Two of these carry a 27.4 kg drone on its skids, and they are its main springs. Datum: midway between the skids at the height of their axes, x across, z up, mm.

At x ±383 the part ends in upright sockets for a 12 mm round. They hold it from z 8 to 36, with a 3 mm cross pin along the skid at z 20. It is also held at x ±103.8, z 374.7, in eyes with rubber liners for the same 12 mm round, tilted down 11° outward. It can rock there. The eyes are slid on from the ends.

Between x -70 and 70 the payload may fill the space up to z 373, and the hull's belly is at z 392.

The aircraft touches down at 2 m/s while its rotors still carry two thirds of the weight, sometimes on one skid first. Mud and rain. 300 a year.

Each bow has to take half of ½ x 27.4 x 2² = 55 J, plus a little from the remaining weight. Stored energy grows with the square of the stress a material bears, so I use 42CrMo4 seamless tube, 12 x 1 mm, hardened to 50 HRC, where it yields at about 1,450 MPa. The same tube left at 700 MPa would store less than a quarter.

The section is 88 mm³, so it bears 127 N m. With 279 mm from eye to foot, that is about 456 N at a foot, and less once the feet spread and the lever grows. I estimate 37 J per bow before it takes a set, to be proved by a drop test.

Two arcs of 345 mm radius join upright ends to a 76 mm straight in the middle. The wide, even radius lets the eyes slide round, and at rest the crown fits between payload and belly. In a hard landing it needs more room: at 127 N m the 208 mm between the eyes bends down by 127,000 x 208² / (8 x 210,000 x 527) = 6 mm, and a payload that reaches z 373 begins 2 mm below the tube, so on posts of 60 mm the bow strikes it by about 4 mm. The belly leaves too little room to raise the crown: of the 19 mm between payload and belly, tube and bend take 18. So I ask the designer of the payload's mounting for posts of 66 mm. They put the payload's top at z 367, 8 mm below the tube at rest and 2 mm below it at full bend, and the payload hangs 6 mm nearer the ground. The tube is drilled for the pins and rolled soft, then hardened on a fixture, phosphated and dip painted inside and out.

CAD program (CadQuery, mm):

```python
"""Leg bow. Two legs and the straight between them; the origin lies midway between the skids."""

import cadquery as cq

SKID_X = 383
LEG_D = 12
LEG_WALL = 1
LEG_R = 345
LEG_FOOT = 8
TEE_H = 36
TEE_PIN_Z = 20
LEG_PIN_HOLE_D = 3.2

crown, top = SKID_X - LEG_R, TEE_H + LEG_R
path = (
    cq.Workplane("XZ")
    .moveTo(SKID_X, LEG_FOOT)
    .lineTo(SKID_X, TEE_H)
    .tangentArcPoint((crown, top), relative=False)
    .lineTo(-crown, top)
    .tangentArcPoint((-SKID_X, TEE_H), relative=False)
    .lineTo(-SKID_X, LEG_FOOT)
    .wire()
)
bow = (
    cq.Workplane("XY", origin=(SKID_X, 0, LEG_FOOT))
    .circle(LEG_D / 2)
    .circle(LEG_D / 2 - LEG_WALL)
    .sweep(path)
)
pin_holes = (
    cq.Workplane("XZ")
    .pushPoints([(-SKID_X, TEE_PIN_Z), (SKID_X, TEE_PIN_Z)])
    .circle(LEG_PIN_HOLE_D / 2)
    .extrude(LEG_D, both=True)
)

result = bow.cut(pin_holes)
```
